The hub of a switch handle is open at the front, so that a padlock hasp and its spring can be fitted. This cover closes it and completes the shape the hand holds. Datum: turning axis on the case wall, x along the grip, z outward, in mm.

- Handle seats: z 27.5 at x 9, y ±9, each with a 3.2 hole through 2 mm, reached from behind.
- Grip's edge, from the side: x, z = 13.3, 17.3; 13.4, 18; 37.8, 24.2; 44.3, 34. Above that, the grip is cut away as far as x 54.2 for the hasp's finger tab. The face, at z 38.5, is 22 wide at x 44, and the surfaces must run on flush.
- Bezel behind: face at z 17, 62.6 across.
- Hasp: its bar is 6 wide, x −6 to 54, top at z 38.2. From x 44.5 on it widens to a finger tab, 27 wide and 2.5 thick. It swings out 20° about x −2, z 30.5.
- Hasp lugs inside reach z 34.1.
- Load: hand pressure only; the handle carries the torque.
- Yearly need: 3,000. Moulds may have one slide.

The cover carries no torque, so it is a thin shell, moulded in PA6-GF30 with 2 mm walls. The inside of its face lies at z 36.5, which clears the hasp's lugs by 2.4 mm.

- **Outside:** a 62 mm hub, scooped on either side for the fingers. The scoops leave a ridge about 20 mm wide that runs on into the grip. The seam follows the grip's edge with a 0.3 mm gap. Above the grip, the cover's end leans back to x 43.7 at the face, because the lower edge of the hasp's tab swings past at x 44.1. That leaves 0.4 mm, or 0.25 mm once the cover has shifted the 0.15 mm that its screw holes allow. An end at x 44.0 would leave only 0.1 mm, and the tab could catch on it.
- **Rim:** it ends at z 17.3, so it turns 0.3 mm clear of the bezel.
- **Hasp slot:** 6.6 mm wide for the 6 mm bar. It begins at x −8.7, because the bar's rear corner moves back from −6 to −8.4 as the hasp swings out.
- **Fixing:** two 6.2 mm bosses stand on the handle's seats. Their blind holes take 2.9 mm tapping screws from behind, so no screw shows or can be undone from the front.

Slot, bosses and hollow all open to the back or front, so the mould needs no slide.

The part in build123d (millimetres):

```python
"""Handle cap."""

from build123d import *

CUT, COMMON = Mode.SUBTRACT, Mode.INTERSECT
SIDES = (-1, 1)
HUB_R = 31
HUB_Z = 17.3
FACE_Z, GRIP_L, SCOOP_AXIS = 38.5, 113, (30, 130, 0)
HASP_W, HASP_START, HASP_HEAD, HASP_END = 6, -6, 44.5, 54
GRIP_EDGE = [(13, -27), (22, -22.6), (31, -17.6), (HASP_HEAD, -14.5), (65, -15.6), (85, -16.5), (GRIP_L - 5, -16.3)]
NECK_ROOM = [(x, s * y) for s in SIDES for x, y in [(8, 27), (22, 20), (31, 15), (HASP_HEAD - 2.5, 11.5)][::-s]]
CAP_SEAT = 27.5
CAP_SCREWS = [(9, s * 9) for s in SIDES]


def rect(x0, y0, x1, y1):
    return [(x0, y0), (x1, y0), (x1, y1), (x0, y1)]


def raised(sketch, z0, z1, draft=0, mode=Mode.ADD, on=Plane.XY, blend=0):
    """Extrudes a sketch from z0 to z1, narrowing by the draft, its far edges rounded by the blend."""
    solid = Solid.extrude_taper(sketch.face(), (0, 0, abs(z1 - z0)), draft) if draft else Solid.extrude(sketch.face(), (0, 0, abs(z1 - z0)))
    if blend:
        solid = solid.fillet(blend, solid.edges().group_by(Axis.Z)[-1])
    add(on.offset(z0) * (solid if z1 > z0 else solid.mirror(Plane.XY)), mode=mode)


def pad(points, z0, z1, r=0, **how):
    """A boss or pocket with this outline and corner radius."""
    with BuildSketch() as s:
        Polygon(*points)
        if r:
            fillet(s.vertices(), r)
    raised(s.sketch, z0, z1, **how)


def pegs(places, d, z0, z1, **how):
    """Round bosses or holes."""
    for place in places:
        with BuildSketch() as s, Locations(place):
            Circle(d / 2)
        raised(s.sketch, z0, z1, **how)


def handle_form(wall=0):
    """The pistol handle's outside, or its hub's hollow so far within."""
    crown, rim = (15, FACE_Z - wall), (26 - wall, FACE_Z - 5 - 0.5 * wall)
    scoop = [(29, HUB_Z + 0.9 - wall), (16.5 - 0.7 * wall, 25 - 0.7 * wall), (10 - wall, FACE_Z + 1)]  # a land at the rim
    with BuildPart() as p:
        with BuildSketch(Plane.XZ):  # domed hub
            with BuildLine():
                Polyline(crown, (0, FACE_Z - wall), (0, HUB_Z), (HUB_R - wall, HUB_Z), rim)
                RadiusArc(crown, rim, 18)
            make_face()
        revolve(axis=Axis.Z)
        if wall:
            pad(NECK_ROOM, HUB_Z, FACE_Z - wall, r=1, draft=2)
        else:
            with BuildPart() as grip:
                with BuildSketch() as plan:
                    with BuildLine():
                        corner = Spline(*GRIP_EDGE) @ 1
                        mirror(about=Plane.XZ)
                        ThreePointArc(corner, (GRIP_L, 0), (corner.X, -corner.Y))
                        Polyline((GRIP_EDGE[0][0], -GRIP_EDGE[0][1]), (3, 3), (3, -3), GRIP_EDGE[0])
                    make_face()
                    fillet(plan.vertices().filter_by_position(Axis.X, 100, GRIP_L - 4), 4.5)
                raised(plan.sketch, HUB_Z, FACE_Z, 2)
                fillet(grip.edges().group_by(Axis.Z)[-1].filter_by_position(Axis.X, 25, GRIP_L), 2.5)
        with BuildSketch(Plane.YZ.offset(SCOOP_AXIS[0])):  # a finger scoop on either side
            with BuildLine():
                ThreePointArc(*scoop)
                Polyline(scoop[0], (29, FACE_Z + 1), scoop[2])
            make_face()
        mirror(revolve(axis=Axis(SCOOP_AXIS, (0, 0, 1)), mode=CUT), Plane.XZ, mode=CUT)
    return p.part


def cap_seam(gap):
    """The seam between cap and grip, seen from the side."""
    return [(13 + gap, HUB_Z), (13.1 + gap, HUB_Z + 1 - gap), (37.5 + gap, 24.5 - gap), (HASP_HEAD - 0.4 + gap, FACE_Z - 4 - gap), (HASP_HEAD - 1.2 + gap, FACE_Z + 4)]  # leans back, clear of the hasp's tab


with BuildPart() as p:
    add(handle_form())
    pad([*cap_seam(0), (-40, FACE_Z), (-40, HUB_Z)], -40, 40, mode=COMMON, on=Plane.XZ)
    with BuildPart(mode=CUT):  # hollow with two screw bosses
        add(handle_form(2))
        pegs(CAP_SCREWS, 6.2, FACE_Z, CAP_SEAT, draft=0.6, mode=CUT)
    pegs(CAP_SCREWS, 2.4, CAP_SEAT, FACE_Z - 2, draft=0.5, mode=CUT)
    pad(rect(HASP_START - 2.7, -HASP_W / 2 - 0.3, HASP_END, HASP_W / 2 + 0.3), FACE_Z, HUB_Z, draft=1, mode=CUT)

result = p.part
```
